Live copper bars at 68 V sit in a soft box in a drone's nose, where wash water can get in. The box needs a lid that a mechanic can pull off and press back by hand, without tools or loose pieces.

- Box mouth: 119 by 65 outside, with 6 mm corners and a 2 mm wall that leans inward by 0.5° toward the floor.
- The cable lugs inside reach to 3.2 below the mouth.
- There is little room above: the lid may add 3 at most.
- It must insulate, and keep out splashes but not standing water.
- 500 a year.

The lid has to seal, insulate and hold itself on, and one piece of soft TPE does all three. It is injection moulded in a plain two-part mould.

A plate of 119 by 65 mm and 2 mm thick covers the box's wall to its outer edge, so water running over it drips off outside. Under it a rim goes into the mouth. The rim is 0.2 mm oversize on every side, and that squeeze gives both grip and seal. It follows the box's 0.5° lean.

The rim is 3 mm deep, just short of the lugs at 3.2 mm. It is 1.8 mm thick and open in the middle, so it can give as it is pressed in, and the space over the bars stays free.

The part in build123d (millimetres):

```python
"""Busbar lid. Its rim is pressed into the box. Drawn where it sits in the drone, z up: the box's mouth is at z = 591, its middle at x = 397.5, y = 0."""

from collections import namedtuple
from build123d import *

End = namedtuple("End", "way pin azimuth rise roll length fold beam_end floor web clip_x plate_t plate_r")
FRONT = End(way=1, pin=(360, 238, 496), azimuth=52.5, rise=3.5, roll=-9, length=815, fold=125, beam_end=267, floor=444, web=329, clip_x=130, plate_t=6, plate_r=27)
SHUT_OFF = 3  # the draft of walls with a notch or window, in which a mould's halves shut on each other


def outline(points):
    """A face from (x, y) corners; a third number rounds that corner."""
    flat = [p[:2] for p in points]
    area = sum(a[0] * b[1] - b[0] * a[1] for a, b in zip(flat, flat[1:] + flat[:1]))
    with BuildSketch() as sketch:
        Polygon(*(flat if area > 0 else flat[::-1]), align=None)
        for x, y, radius in (p for p in points if len(p) > 2):
            fillet(sketch.vertices().sort_by_distance((x, y, 0))[0], radius)
    return sketch.sketch


def prism(face, z0, z1, plane=Plane.XY):
    return Solid.extrude(plane.offset(z0) * face.faces()[0], plane.z_dir * (z1 - z0))


def rounded_box(x, y, radius, z0, z1):
    return prism(outline([(x / 2, y / 2, radius), (-x / 2, y / 2, radius), (-x / 2, -y / 2, radius), (x / 2, -y / 2, radius)]), z0, z1)


CROSS_H = 88
DECK_T = 3
Housing = namedtuple("Housing", "end seam back centre floor roof notch plan top valleys chin hollows")
NOSE = Housing(FRONT, seam=497, back=341, centre=385, floor=396, roof=607.2, notch=(428, 548),
               plan=((400, 194, 90), (436, 194, 44), (472, 156, 17), (497, 70, 5)),
               top=((440, 160, 626, 0, 88), (494, 70, 522, 5, 26), (470, 156, 522, 17, 14), (400, 192, 540, 90, 6), (434, 192, 540, 44, 6), (262, 0, 540, 180, SHUT_OFF), (262, 0, 590, 180, 50)),
               valleys=(((400, 0, 607.2, 0, -90), (400, 100, 607.2, 90, -66), (0, 0, 700, 0, 90), (600, 0, 600, 0, 0), (200, 0, 600, 180, 0)),
                        ((341, 0, 497, 0, -SHUT_OFF), (300, 124, 497, 90, -SHUT_OFF), (0, 0, 700, 0, 90), (0, 0, 400, 0, -90), (200, 0, 600, 180, 0))),
               chin=((400, 0, 382, 0, -90), (492, 70, 485, 3, -17), (468, 156, 487, 33, -26), (400, 193, 470, 90, -13), (456, 0, 411, 0, -64), (370, 176, 398, 90, -50), (341, 0, 497, 180, -SHUT_OFF), (345, 0, 400, 180, -45)),
               hollows=(((400, 0, 396, 0, 90), (400, 92, 396, 90, 68), (0, 0, 300, 0, -90), (600, 0, 400, 0, 0), (200, 0, 400, 180, 0)),))


def deck_z(housing):
    return housing.end.floor + CROSS_H


BOX_X = (338, 457)
BOX_Y = 32.5
BOX_Z = (deck_z(NOSE) + DECK_T, 591)
BOX_WALL = 2
BOX_DRAFT = 0.5


def box_body(inset, z0, z1):
    """The busbar box, which narrows toward its floor."""
    x0, x1 = BOX_X
    with BuildPart() as body:
        with BuildSketch(Plane.XY.offset(z1)):
            with Locations(((x0 + x1) / 2, 0)):
                RectangleRounded(x1 - x0 - 2 * inset, 2 * (BOX_Y - inset), 6 - inset)
        extrude(amount=z0 - z1, taper=BOX_DRAFT)
    return body.part


(x0, x1), top = BOX_X, BOX_Z[1]
with BuildPart() as part:
    add(box_body(BOX_WALL - 0.2, top - 3, top))
    add(box_body(2 * BOX_WALL - 0.4, top - 3, top), mode=Mode.SUBTRACT)
    add(Pos((x0 + x1) / 2, 0, 0) * rounded_box(x1 - x0, 2 * BOX_Y, 6, top, top + BOX_WALL))

result = part.part
```
